Design the piston of a bicycle fork's air spring. It slides 140 mm in a 27 mm honed bore, with air above it reaching 76 bar on a hard full stroke.

It stands on a 12 mm rod; the rod's shoulder is the datum. Above this the rod has a 9.95 mm plain tip 5 mm long, carrying a small O-ring, then an M8 × 1.25 thread from 7 to 18 mm.

From below, a coil spring of 19.5 mm outside and 13.5 mm inside diameter pushes up against it with as much as 315 N. At full extension the rim of a fixed cup, 20.3 mm inside and 26.8 mm outside, meets it at the datum's height through a 19 × 3 mm rubber ring that the piston must hold.

It also carries a 21 × 3 mm O-ring and a split PTFE guide band, 24 mm inside, 26.95 mm outside and 4.9 mm wide. Oil lies on top. It is screwed onto the rod before the rod enters the bore. 1,000 a year.

The hard spot is the small shoulder under the piston. Outside the sealed tip, the air pushes with 7.6 × (573 − 79) = 3.8 kN. The contact ring, from 11 to 12 mm across, has 18 mm²: about 208 MPa before the thread is tightened. A 6061 piston would have little in hand, so this one is turned from 7075-T6.

The body is 26.7 mm across, so the PTFE band touches the bore first. The O-ring groove has a 21.9 mm floor. It leaves 2.55 mm for a 3 mm cord, a squeeze of 15%.

The lowest 3 mm is reduced to 19.5 mm. Its face seats the spring, and the rubber ring sits round it against the step.

The height is 18 mm, using the rod's full thread. Two 3 mm holes in the top take a pin spanner, so no hexagon has to stand above the piston.

The model, in CadQuery:

```python
"""Air piston."""

import cadquery as cq

STANCHION_D = 32
TIP_D = 10
TIP_L = 5
TIP_THREAD = 8
PISTON_D, PISTON_H, SEAT_D, SEAT_RING = 26.7, 18, 19.5, (19, 3)
PISTON_GROOVE_D = 21.9
PISTON_GROOVE_W = 4
PISTON_GROOVE_AT = 14
BAND_BORE = 24
BAND_W = 5
BAND_AT = 7.5
PEG_D, PEG_DEPTH, PEG_R = 3, 4, 7  # holes for a pin spanner
DRILL_POINT = 0.3  # of the diameter, at 118 degrees


def groove(d, z, width):
    return (
        cq.Workplane("XY", origin=(0, 0, z - width / 2))
        .circle(STANCHION_D)
        .circle(d / 2)
        .extrude(width)
    )


def drilled(d, x, mouth, depth):
    end = mouth - depth
    return (
        cq.Workplane("XZ", origin=(x, 0, 0))
        .polyline([(0, mouth), (d / 2, mouth), (d / 2, end), (0, end - DRILL_POINT * d)])
        .close()
        .revolve(360, (0, 0), (0, 1))
    )


piston = (
    cq.Workplane("XY")
    .circle(SEAT_D / 2)
    .extrude(SEAT_RING[1])
    .faces(">Z")
    .workplane()
    .circle(PISTON_D / 2)
    .extrude(PISTON_H - SEAT_RING[1])
    .cut(groove(BAND_BORE, BAND_AT, BAND_W))
    .cut(groove(PISTON_GROOVE_D, PISTON_GROOVE_AT, PISTON_GROOVE_W))
)
piston = piston.faces("<Z").workplane().hole(TIP_D, TIP_L + 1)
piston = piston.faces("<Z").workplane().hole(TIP_THREAD)
piston = piston.faces(">Z").edges(cq.selectors.RadiusNthSelector(-1)).chamfer(0.5)
piston = piston.faces("<Z").edges(cq.selectors.RadiusNthSelector(0)).chamfer(0.5)

for x in (PEG_R, -PEG_R):
    piston = piston.cut(drilled(PEG_D, x, PISTON_H, PEG_DEPTH))

result = piston
```
